An action camera sits against the back of a gimbal holder, and something has to hold it there from the front without covering what matters.

From the camera holder's origin, with the lens looking toward -y: the camera's body fills y = ±10.5 and z = ±20.5. On its front the lens housing ends at x = -16 and the display begins at x = -1.5. The holder has two lugs, 7 mm wide and centred on x = -11, with front faces at y = 5. Each has a 1.7 mm pilot hole at z = ±25 for a 2.2 x 9.5 mm tapping screw, driven from the front.

The camera weighs 84 g and comes out only now and then, for service. It must not rattle under rotor vibration, and camera bodies vary by a few tenths. Forty a year.

Between lens and display 14.5 mm of the front is free, so a narrow band can cross there. It is 7 mm wide to match the lugs, and stays 1.5 mm clear of the lens housing.

The band is a U, 1.6 mm thick, round the front, top and bottom of the camera, with 0.1 mm of play above and below. At each end an ear 2 mm thick turns outward to the screw, with a 2.5 mm hole. The ears stop 0.8 mm short of the lugs. The screws therefore pull the band onto the camera before the ears can bottom, which takes up the scatter in camera size and stops any rattle.

The band has to flex a little each time it is tightened, and PA12 does that without cracking. It is powder-printed lying flat, so the whole U lies within the layers and the pull doesn't part them.

The model, in build123d:

```python
"""Camera band."""

from build123d import *

CAMERA = (59, 21, 41)
BAND_X = -11
BAND_W = 7
BAND_T = 1.6
BAND_DRAW = 0.8
BAND_SCREW_Z = 25
CAMERA_BACK = CAMERA[1] / 2
BAND_SEAT = CAMERA_BACK - 5.5  # the lugs' front
BAND_EAR = BAND_SEAT - BAND_DRAW - 2  # where the screws bear

high = CAMERA[2] / 2 + 0.1
with BuildPart() as part:
    with BuildSketch(Plane.YZ.offset(BAND_X)):
        Polygon((-CAMERA_BACK, 0), (-CAMERA_BACK, high), (BAND_EAR + 2, high), (BAND_EAR + 2, BAND_SCREW_Z + 3), (BAND_EAR, BAND_SCREW_Z + 3),
                (BAND_EAR, high + BAND_T), (-CAMERA_BACK - BAND_T + 1, high + BAND_T), (-CAMERA_BACK - BAND_T, high + BAND_T - 1), (-CAMERA_BACK - BAND_T, 0), align=None)
        mirror(about=Plane.XZ)
    extrude(amount=BAND_W / 2, both=True)
    with Locations([(BAND_X, BAND_EAR, z) for z in (BAND_SCREW_Z, -BAND_SCREW_Z)]):
        Cylinder(2.5 / 2, 6, rotation=(90, 0, 0), mode=Mode.SUBTRACT)

result = part.part
```
